Each coating head needs a housing at its front for one pilot lamp and two heater sockets, all with M16 x 1 threads. 24 a year.

The head stands on a steel bed. Take its underside as z = 0, its front edge as y = 0 and the backing roller's axis as x = 0. The bed spans x -155 to 45. A rib below it starts at y 65. Two M8 screws come up through the bed at x -70 and 28, y 29.5, and pull down the cheek that carries the roller's bearing. They may be ordered longer, but nothing soft or springy may get into that joint.

The devices have 20 mm flanges and reach 20 mm behind the panel's front face, plus their cables, which leave to the rear. Each socket takes a 220 V plug, pulled by hand. Ink can drip from above; the devices are sealed themselves.

The only fixings near the front edge are the cheek's own screws, so the housing joins their clamped stack. A folded box would give under the load and loosen the bearing cheek. I mill it from solid 6061.

The block is 195 x 45 x 63 and flush with the bed's front. Two pockets, open to the rear, take the devices, and solid metal stays between and beside them. The long M8 screws run through that metal in 9 mm holes. The column at x -70 is 24 wide, with 7.5 on each side of its hole.

The front wall is 8 thick, which gives M16 x 1 eight turns. The lamp has one pocket; the sockets share the other, 30 apart, so that 10 mm is left between their flanges. Pocket corners have a 9 mm radius for a stout cutter. The rear face is 20 mm clear of the rib.

The model, in FreeCAD:

```python
"""Terminal box. Under the bed's front edge: the heaters' sockets and pilot lamp, each sealed to its cables by a back shell.

x and z are counted from the backing roller's axis, and y from the machine's door faces: the bed's underside is at z -87 and its front edge at y 135.
"""

import FreeCAD as App
import Part
from FreeCAD import Vector

WEB_Y = 280
FACE = 200
FACE_0, FACE_1 = WEB_Y - FACE / 2, WEB_Y + FACE / 2
BED_X, BED_FRONT, BED_TOP, BED_T = (-155, 45), 135, -62, 25
CHEEK_T = 25
CHEEK_SCREW_X = (-70, 28)
CHEEK_Y = (FACE_0 - 3 - CHEEK_T / 2, FACE_1 + 3 + CHEEK_T / 2)
BOX_BOTTOM = -150
SOCKET_Z = -118
PILOT_LAMP, HEATER_SOCKETS = (-103, SOCKET_Z), {"upstream": (-26, SOCKET_Z), "downstream": (4, SOCKET_Z)}
Y, Z = Vector(0, 1, 0), Vector(0, 0, 1)


def block(x0, x1, y0, y1, z0, z1):
    return Part.makeBox(x1 - x0, y1 - y0, z1 - z0, Vector(x0, y0, z0))


top = BED_TOP - BED_T
box = block(BED_X[0] + 5, BED_X[1], BED_FRONT, BED_FRONT + 45, BOX_BOTTOM, top)

cuts = []
for left, right in ((-142, -82), (-58, 18)):
    pocket = block(left, right, BED_FRONT + 8, BED_FRONT + 45, BOX_BOTTOM + 6, top - 6)
    corners = [e for e in pocket.Edges if e.BoundBox.YLength > 1]
    cuts.append(pocket.makeFillet(9, corners))
for x, z in [PILOT_LAMP, *HEATER_SOCKETS.values()]:
    cuts.append(Part.makeCylinder(16 / 2, 8, Vector(x, BED_FRONT, z), Y))
for x in CHEEK_SCREW_X:
    cuts.append(Part.makeCylinder(9 / 2, top - BOX_BOTTOM, Vector(x, CHEEK_Y[0], BOX_BOTTOM), Z))

result = box.cut(cuts).removeSplitter()
Part.show(result)
```
